Each half of a press brake's back gauge hangs from the rear of the bed by one bracket, which carries 500 N up to 740 mm behind the bed and a rearward push taken as 1.8 kN, 330 mm above the ball screw; 600 a year serve both sides. From the ball screw's axis at the bed's rear face, the bed has M12 threads at ±35 mm, 90 below and 150 above; a 49.96 mm guide tube lies 82 above and runs up to the bed; the table's underside is 184 above; and on the left the screw ends in a floating 35 x 10 mm bearing, 25 to 35 mm behind the bed. On the right a pulley begins 51 mm back and its 15 mm belt must slip off in front; a guard, 110 mm wide inside, takes M5 screws 17.5 mm back, at axis height and 60 below.

The thickness follows from the belt. The pulley starts 51 mm behind the bed, so a 35 mm plate leaves 16 mm, just enough for the 15 mm belt to slip off.

The bracket is sawn from bright S235 flat bar, 110 mm wide to fit the guard. Its back is faced first, and the seats of tube and bearing are then bored square to it in one set-up, so tube and ball screw run parallel.

- At 294 mm high it spreads the screws: tipped about its lower edge, (500 N x 0.74 m + 1800 N x 0.446 m) / 0.266 m puts 4.4 kN on the upper pair.
- The tube's seat is 49.92 mm, a press fit of 0.04. A cross hole takes a set screw into the tube against the 1.8 kN.
- The bearing's seat is 12 mm deep for a 10 mm bearing, so it can float.
- M5 threads in both edges hold the guard.

The model, in CadQuery:

```python
"""Gauge bracket.

Its origin is on the ball screw's axis, in the face away from the bed; y runs toward the bed, whose rear face is at y = 35, and z up."""

import cadquery as cq

SIDES = (-1, 1)  # right, left
TIGHT = 0.02
SLIDING = 0.04
SCREW_Z = 576
TUBE_Z = 658
TUBE_D = 50
TUBE_UP = TUBE_Z - SCREW_Z
GAUGE_PLATE_T = 35
GAUGE_BRACKET_HOLES = [(x, z) for x in (-35, 35) for z in (-90, 150)]
TUBE_SEAT = TUBE_D - SLIDING - 2 * TIGHT
BRACKET_HALF, BELT_GUARD_HOLES = 55, [(GAUGE_PLATE_T / 2, z) for z in (-60, 0)]
PITCH, CLEAR, COUNTERBORE = {5: 0.8}, {12: 13.5}, {12: 20}


def tapped(d, side, depth, places):
    """Blind threads; the core hole runs three pitches on."""
    face = cq.Workplane("YZ", origin=(side * BRACKET_HALF, 0, 0)).pushPoints(places)
    thread = face.circle(d / 2).extrude(-side * depth)
    core = face.circle(round(d - PITCH[d], 1) / 2).extrude(-side * (depth + 3 * PITCH[d]))
    return thread.union(core)


bracket = (
    cq.Workplane("XZ")
    .polyline([
        (BRACKET_HALF - 15, -116), (BRACKET_HALF, -101), (BRACKET_HALF, 178),
        (-BRACKET_HALF, 178), (-BRACKET_HALF, -101), (-BRACKET_HALF + 15, -116),
    ])
    .close()
    .extrude(-GAUGE_PLATE_T)
    # the tube is pressed in
    .pushPoints([(0, TUBE_UP)])
    .hole(TUBE_SEAT)
    # housing seat 6003, in which the left screw's bearing floats
    .pushPoints([(0, 0)])
    .cboreHole(25, 35, 12)
    # cap screw heads sink 1 under the face
    .pushPoints(GAUGE_BRACKET_HOLES)
    .cboreHole(CLEAR[12], COUNTERBORE[12], 12 + 1)
)

bracket = bracket.cut(
    cq.Workplane("YZ")
    .pushPoints([(GAUGE_PLATE_T / 2, TUBE_UP)])
    .circle(8 / 2)
    .extrude(BRACKET_HALF)
)
for s in SIDES:
    bracket = bracket.cut(tapped(5, s, 11, BELT_GUARD_HOLES))

result = bracket
```
